- Grips the leads inside a drone's folding arm, on one side of the hinge, so that folding never pulls on their plugs.
- Sits in a smooth metal bore of 43 mm. Datum: the bore's axis.
- Leads: four of 7 mm at (±9,±6) and two of 4 mm at (±15.5,0).
- The leads already have lugs up to 14 mm wide on their ends when the clamp goes on.
- It is pushed along the leads into the bore by hand, and must come out again for repair.
- The arm folds through 135°; the leads have slack, so the clamp feels only their stiffness.
- Damp air, vibration from the rotors.
- 400 pieces a year.

Six leads have to be held apart and fixed in a round bore without hurting their insulation. A rubber bung does this with no screws. It is laser-cut from 5 mm EPDM sheet, so it needs no mould.

The disc is 44.5 mm across, 1.5 mm over the bore, and friction holds it. The lead holes are 0.2 mm under size, 6.8 and 3.8 mm, so each lead is gripped once the bore squeezes the rubber. At least 3.5 mm of rubber remains between neighbouring holes.

The lugs are wider than any hole, so the leads cannot be threaded through. Each hole therefore has its own 0.6 mm slit to the rim, and the leads are pressed in from the side. The bore closes the slits again when the bung is pushed home.

The part in build123d (millimetres):

```python
"""Cable clamp."""

from build123d import *

CORNERS = ((-1, -1), (1, -1), (1, 1), (-1, 1))
CABLE_WAY = 43
CLAMP_T = 5
POWER_LANE = (9, 6)
SIGNAL_LANE = 15.5
UP = (0, 0, 1)
DOWN = (0, 0, -1)
CUT, ON_BASE = Mode.SUBTRACT, (Align.CENTER, Align.CENTER, Align.MIN)


def rounds(d, length, points, way=UP, mode=Mode.ADD):
    with Locations(*[Plane(point, z_dir=way) for point in points]):
        Cylinder(d / 2, length, align=ON_BASE, mode=mode)


def holes(d, depth, points, way=DOWN):
    rounds(d, depth, points, way, CUT)


def mirrored(spots):
    return [(side * spot[0], *spot[1:]) for side in (-1, 1) for spot in spots]


# A rubber bung that grips an arm's six cables on each side of the open hinge; it is slipped over them by its slits,
# and pushed along them into its bore
with BuildPart() as clamp:
    rounds(CABLE_WAY + 1.5, CLAMP_T, [(0, 0, 0)])
    holes(6.8, CLAMP_T, [(x * POWER_LANE[0], y * POWER_LANE[1], CLAMP_T) for x, y in CORNERS])
    holes(3.8, CLAMP_T, mirrored([(SIGNAL_LANE, 0, CLAMP_T)]))
    with Locations(*[(x * POWER_LANE[0], y * (POWER_LANE[1] + 10)) for x, y in CORNERS]):
        Box(0.6, 20, CLAMP_T, align=ON_BASE, mode=CUT)
    with Locations(*mirrored([(SIGNAL_LANE + 5, 0)])):
        Box(10, 0.6, CLAMP_T, align=ON_BASE, mode=CUT)

result = clamp.part
```
